This part feeds cleaning air to the front window of a water-cooled pyrometer and clamps the inner casing in place. Datum is the jacket's front face, a steel ring from 68 to 85 across. The jacket's outer tube, 90 across, ends 2 mm behind it.

The casing's face lies 0.5 behind the datum, with three M4 holes at 29.5 radius; the screws pull it forward against a lip in the jacket. Its boss, 39.9 across, reaches 21 ahead and carries an O-ring between 2 and 4.2.

A removable nose seats 28 ahead. It has an M48 × 1 stub 13 long and a 68 shoulder that should hide the screw heads. Air arrives by a fitting with M8 × 1 thread to 10.5 deep, a 6.5 neck with 1.5 ring, and a hexagon 11.5 over corners, 40° round from one screw. Keep it light: 1,000 a year, 180 °C outside.

Only air touches this piece, so it can be 6061 aluminium, turned, drilled and anodised; stainless would weigh three times as much.

A seat bears on the jacket's face, and a skirt 5 mm long with a 91 bore reaches back over the 90 tube and covers the joint. Next comes a 40 bore, 6 mm long, which closes on the boss's O-ring. Ahead of it the bore opens to 47. Between there and the nose's stub lies a ring chamber 9 mm long and 3.5 deep.

The air port enters radially 11 mm ahead of the datum, so its 7 mm drilling falls wholly inside the chamber. Its seat is a 14 mm spot face, 1 mm below the 96 outside.

Counterbores of 8 mm sink the M4 heads 6.5 deep. They reach 33.5 radius, just inside the nose's 34. The front edge is coned from 96 to 70.

The model, in CadQuery:

```python
"""Purge collar. The air port lies along +X, the nose toward +Z.

z = 0 is the skirt's rear edge, 5 behind the jacket's front face. Constants ending in _Z count from the jacket's rear face, 72 behind its front.
"""

from math import radians, tan
import cadquery as cq

EDGE = 0.5  # broken edge
GLAND = 1.15
GLAND_W = 2.2
LEAD_L = 0.7
LEAD_ANGLE = 30
RELIEF = 1.5
JACKET_D = 90
JACKET_L = 72
BARB_M = 8
BARB_PITCH = 1
BARB_NECK = 6.5
BARB_TAP = 12.5
COLLAR_D, COLLAR_Z, CONE_Z, NOSE_Z, CONE_D = 96, 67, 94, 100, 70
NOSE_M = 48
NOSE_PITCH = 1
NOSE_STUB = 13
AIR_ANGLE, AIR_Z, AIR_SEAT, BARB_SPOT = -40, 83, 47, 14
CHAMBER_Z = 78
COLLAR_BORE = JACKET_D + 1
COLLAR_SCREW_R = 29.5
COLLAR_SCREW_Z = 93.5
BOSS_D = 40


def solid(*corners):
    """A plain round body or hole about Z: corners are (diameter, z)."""
    return (
        cq.Workplane("XZ")
        .polyline([(d / 2, z) for d, z in corners])
        .close()
        .revolve(360, (0, 0, 0), (0, 1, 0))
    )


def mouth(d, z, way=1):
    """The corners of an O-ring's port from its face at z inward: lead-in and bore. It opens toward +Z (way 1) or -Z."""
    return [(d + 2 * LEAD_L * tan(radians(LEAD_ANGLE)), z), (d, z - way * LEAD_L), (d, z - way * GLAND_W)]


def port(spot, neck, thread, depth, pitch, through):
    """A spot face at z = 0, the O-ring's mouth and the thread below it."""
    return solid((0, spot), (spot, spot), (spot, 0), *mouth(neck + 2 * GLAND, 0), (thread, -GLAND_W), (thread, -depth),
                 (thread - pitch, -depth), (thread - pitch, -through), (0, -through))


seat, chamber, front = JACKET_L - COLLAR_Z, CHAMBER_Z - COLLAR_Z, NOSE_Z - COLLAR_Z
thread = front - NOSE_STUB - RELIEF

collar = solid(
    (COLLAR_BORE, 0),
    (COLLAR_D - 2 * EDGE, 0),
    (COLLAR_D, EDGE),
    (COLLAR_D, CONE_Z - COLLAR_Z),
    (CONE_D, front),
    (NOSE_M, front),
    (NOSE_M, thread),
    (NOSE_M - NOSE_PITCH, thread),
    (NOSE_M - NOSE_PITCH, chamber),
    (BOSS_D, chamber),
    (BOSS_D, seat + EDGE),
    (BOSS_D + 2 * EDGE, seat),
    (COLLAR_BORE, seat),
)

air_port = (
    port(BARB_SPOT, BARB_NECK, BARB_M, BARB_TAP, BARB_PITCH, AIR_SEAT - BOSS_D / 2)
    .rotate((0, 0, 0), (0, 1, 0), 90)
    .translate((AIR_SEAT, 0, AIR_Z - COLLAR_Z))
)

result = (
    collar.cut(air_port)
    .copyWorkplane(cq.Workplane("XY", origin=(0, 0, front)))
    .polarArray(COLLAR_SCREW_R, -AIR_ANGLE, 360, 3)
    .cboreHole(4.5, 8, NOSE_Z - COLLAR_SCREW_Z)
)
```
